- Guides the locking pin of a robot joint's brake. The pin rises into the path of a toothed disc and stops it.
- Datum: floor of the bush's seat, on the pin's axis. The seat is 9 H7 and 6 mm deep, in an aluminium plate.
- Pin: 5.95 mm across, 6.1 long, hardened steel. It rests on the floor and rises 3 mm.
- Toothed disc: sweeps past between 6.6 and 8.6 mm height. Its teeth end 1.2 mm short of the pin's axis, on the side of the motor shaft.
- A solenoid's frame lies above, at 9.1 mm.
- A caught tooth pushes the pin sideways, along the disc's travel, with about 32 N.
- It runs dry. It must not turn in its seat in service.
- 3,600 a year.

The tooth strikes the pin above the plate, so a guide that ends at the plate's face would leave the raised pin cantilevered. I make the bush 9 mm long: 6 mm sit in the plate and 3 stand above it, which backs the pin almost to its top and stays 0.1 mm under the solenoid.

That upper part would stand in the disc's way. It is cut away on the shaft's side, from 0.7 mm beyond the pin's axis, so the teeth pass 0.5 mm clear. Because the cut lies beyond the axis, the rest still holds the pin across its full width in the direction of the blow.

If the bush turned, its uncut side would meet the teeth. The outside is therefore an r7 press fit, 0.004 to 0.034 mm tight in the H7 seat. Phosphor bronze runs dry against hardened steel. The bush is turned from bar and reamed to 6 mm, then the cut is milled.

The model, in FreeCAD:

```python
"""Brake bush."""

import math
import FreeCAD as App
import Part
from FreeCAD import Vector

PRESS = 0.008
PIN_D = 6
BUSH_OD, BUSH_L, BUSH_IN, BUSH_CUT = 9, 9, 6, 0.7  # its top guides the raised pin, and is cut away where the toothed disc passes


def corners(profile):
    """The corners of a turned profile; a third number chamfers that corner."""
    points = []
    for k, (r, z, *edge) in enumerate(profile):
        for other in (profile[k - 1], profile[(k + 1) % len(profile)]) if edge else ():
            share = edge[0] / math.dist((r, z), other[:2])
            points.append((r + (other[0] - r) * share, z + (other[1] - z) * share))
        if not edge:
            points.append((r, z))
    return points


def half_section(profile):
    # on the -x side, so that the seam of the top chamfers falls in the cutaway
    points = [Vector(-r, 0, z) for r, z in corners(profile)]
    return Part.Face(Part.makePolygon(points + points[:1]))


def brake_bush_profile():
    seat = BUSH_OD / 2 + 1.5 * PRESS
    return [(PIN_D / 2, 0), (seat, 0, 0.3), (seat, BUSH_L, 0.2), (PIN_D / 2, BUSH_L, 0.3)]


bush = half_section(brake_bush_profile()).revolve(Vector(0, 0, 0), Vector(0, 0, 1), 360)
bush = bush.cut(Part.makeBox(BUSH_OD, 2 * BUSH_OD, BUSH_L, Vector(-BUSH_CUT - BUSH_OD, -BUSH_OD, BUSH_IN)))

result = bush
Part.show(result)
```
